Positions: x rearward from the wheel axle, y from the centre line, in mm.
- Job: chassis and main circuit of a small table robot; its front pushes a 35 mm ball.
- Uprights, 1.6 thick, y ±29.3: tabs 8 long at x −12.5 and 3. They drop behind the board from x 14.5.
- Skids, 1.6 thick: tabs 9 long at (−72.5, ±36.4), on the corner diagonals.
- Controller sockets: 15 ways along y, pitch 2.54, at x −65.3 and −50.1.
- Other sockets: four ways along y at (−77.6, 0) and (−20, −17), three along x at (−67.5, 28.5).
- Button (−58, −31.5), legs 6.5 × 4.5. Lamps (±45° outward) at (−79.4, ±37.4).
- Thin-lead sensors: (−64.5, 24.5), leads 2 apart along y; (−61, −40.5), leads 2.54 apart along x.
- Test holes for thin leads: (−64.5, −34.5), (−64.5, −42).
- Wires, 1.1 thick: motors (−30 and −34, ±19); supply (−27, 3, 6 and 9).
- Wheels begin at y ±54.
- Users add parts with M2.5 screws.
- Indoors; 3,000 a year.

The piece must be both circuit and chassis, so it is 1.6 mm FR4, etched, drilled and routed. A separate chassis plate would only repeat its outline.

It is 100 wide, which leaves 4 mm to each wheel, and ends at x 14, 0.5 short of the uprights' rear parts. The front edge at x −86 is straight for 70 mm to push the ball. The corners are cut at 45 degrees, so each lamp looks out squarely over an edge.

Tab slots are 1.8 wide for 1.6 boards, and solder fills the play. They are 9.25 and 10.25 long, because their ends are round from the router and the tabs' corners are square.

Socket and button holes are 1.0, thin leads get 0.8 and wires 1.2. Five 3 mm holes and four slots 2.9 wide lie along the border, where M2.5 screws clear the circuit. Slots 2.6 wide would be too tight: they would leave a screw 0.1, where even a close clearance hole is 2.7, and one routed 0.15 narrow could bind. At 2.9, a slot routed that narrow still leaves 0.25.

The model, in build123d:

```python
"""Main board."""

import math
from build123d import *

LEFT, RIGHT = -1, 1
SIDES = (LEFT, RIGHT)
PCB = 1.6
BOARD_W = 100
NOSE_X = -86
TAIL_X = 14  # the main board's rear edge
NOSE_CHAMFER = 15
TAIL_CHAMFER = 3
BORDER_HOLE = 3
BORDER_SLOT = 2.9  # clears an M2.5 screw even when routed a little narrow
FRONT_ROW_X = -82.5
SIDE_ROW_Y = 46
BORDER_HOLES = [(FRONT_ROW_X, 0), *((x, s * y) for x, y in ((FRONT_ROW_X, 30), (-66, SIDE_ROW_Y)) for s in SIDES)]
BORDER_SLOTS = [slot for s in SIDES for slot in ((FRONT_ROW_X, s * 15, 22, 90), (-54, s * SIDE_ROW_Y, 17, 0))]  # x, y, length, angle
TAB_SLOT = PCB + 0.2  # plated, so that solder fills the play round a tab
FRONT_TAB_X, REAR_TAB_X = -12.5, 3
WALL_TAB = 8
SKID_ALONG, SKID_ACROSS = 77, 25.5  # on the diagonal that runs out through a front corner
SKID_TAB = 9
DRIVE_Y = 39.5
BOX_HALF = 9.4
WALL_Y = DRIVE_Y - BOX_HALF - PCB / 2
PITCH = 2.54
LEAD_HOLE = 1
THIN_LEAD_HOLE = 0.8
NANO_X = -57.7
NANO_ROWS = 6 * PITCH
NANO_PINS = 15
FRONT_SOCKET = (-77.6, 0)
SIDE_SOCKET = (-67.5, 28.5)
RADIO_SOCKET = (-20, -17)  # angled and open to the rear, so that the radio lies flat over the board
TEST_HOLES = ((-64.5, -34.5), (-64.5, -42))
BUTTON_AT = (-58, -31.5)
BUTTON_LEGS = (6.5, 4.5)
LIGHT_SENSOR_AT = (-61, -40.5)
TILT_AT = (-64.5, 24.5)
TILT_PITCH = 2
LAMP_ALONG, LAMP_ACROSS = 82.6, 29.7
WIRE_HOLE = 1.2
MOTOR_PADS = ((-30, 19), (-34, 19))  # right side; the left is its mirror image
SUPPLY_PADS = ((-27, 9), (-27, 6), (-27, 3))


def polar(r, degrees):
    return r * math.cos(math.radians(degrees)), r * math.sin(math.radians(degrees))


def corner(side, along, across):
    """A point near a front corner: along its diagonal, and across it toward the middle of the nose."""
    return -(along + across) / math.sqrt(2), side * (along - across) / math.sqrt(2)


def outward(side):
    """The direction of a front corner's diagonal, in degrees from +x."""
    return 180 - side * 45


def row(at, count, pitch=PITCH, angle=90):
    """Evenly spaced points about a middle."""
    return [tuple(a + d for a, d in zip(at, polar((k - (count - 1) / 2) * pitch, angle))) for k in range(count)]


def tab_slot(x, y, tab, angle):
    return x, y, tab + TAB_SLOT - 0.55, angle


WALL_SLOTS = [tab_slot(x, s * WALL_Y, WALL_TAB, 0) for x in (FRONT_TAB_X, REAR_TAB_X) for s in SIDES]
SKID_SLOTS = [tab_slot(*corner(s, SKID_ALONG, SKID_ACROSS), SKID_TAB, outward(s)) for s in SIDES]
NANO_HOLES = [p for s in SIDES for p in row((NANO_X + s * NANO_ROWS / 2, 0), NANO_PINS)]
LAMP_HOLES = {s: row(corner(s, LAMP_ALONG, LAMP_ACROSS), 2, angle=outward(s) + 90) for s in SIDES}
BUTTON_HOLES = [(BUTTON_AT[0] + i * BUTTON_LEGS[0] / 2, BUTTON_AT[1] + j * BUTTON_LEGS[1] / 2) for j in (1, -1) for i in (-1, 1)]


def board_outline(front, chamfer_size):
    half = [(front, BOARD_W / 2 - chamfer_size), (front + chamfer_size, BOARD_W / 2), (TAIL_X - TAIL_CHAMFER, BOARD_W / 2), (TAIL_X, BOARD_W / 2 - TAIL_CHAMFER)]
    return [(x, -y) for x, y in half] + half[::-1]


def slots(places, width):
    with BuildSketch(mode=Mode.PRIVATE) as cut:
        for x, y, length, angle in places:
            with Locations((x, y)):
                SlotOverall(length, width, rotation=angle)
    return cut.sketch


with BuildPart() as board:
    with BuildSketch():
        Polygon(*board_outline(NOSE_X, NOSE_CHAMFER), align=None)
        add(slots(BORDER_SLOTS, BORDER_SLOT), mode=Mode.SUBTRACT)
        add(slots(WALL_SLOTS + SKID_SLOTS, TAB_SLOT), mode=Mode.SUBTRACT)
        with Locations(*BORDER_HOLES):
            Circle(BORDER_HOLE / 2, mode=Mode.SUBTRACT)
        with Locations(*NANO_HOLES, *row(FRONT_SOCKET, 4), *row(SIDE_SOCKET, 3, angle=0), *row(RADIO_SOCKET, 4), *BUTTON_HOLES):
            Circle(LEAD_HOLE / 2, mode=Mode.SUBTRACT)
        with Locations(*LAMP_HOLES[LEFT], *LAMP_HOLES[RIGHT], *row(TILT_AT, 2, TILT_PITCH), *row(LIGHT_SENSOR_AT, 2, angle=0), *TEST_HOLES):
            Circle(THIN_LEAD_HOLE / 2, mode=Mode.SUBTRACT)
        with Locations(*SUPPLY_PADS, *((x, s * y) for x, y in MOTOR_PADS for s in SIDES)):
            Circle(WIRE_HOLE / 2, mode=Mode.SUBTRACT)
    extrude(amount=PCB)

result = board.part
```
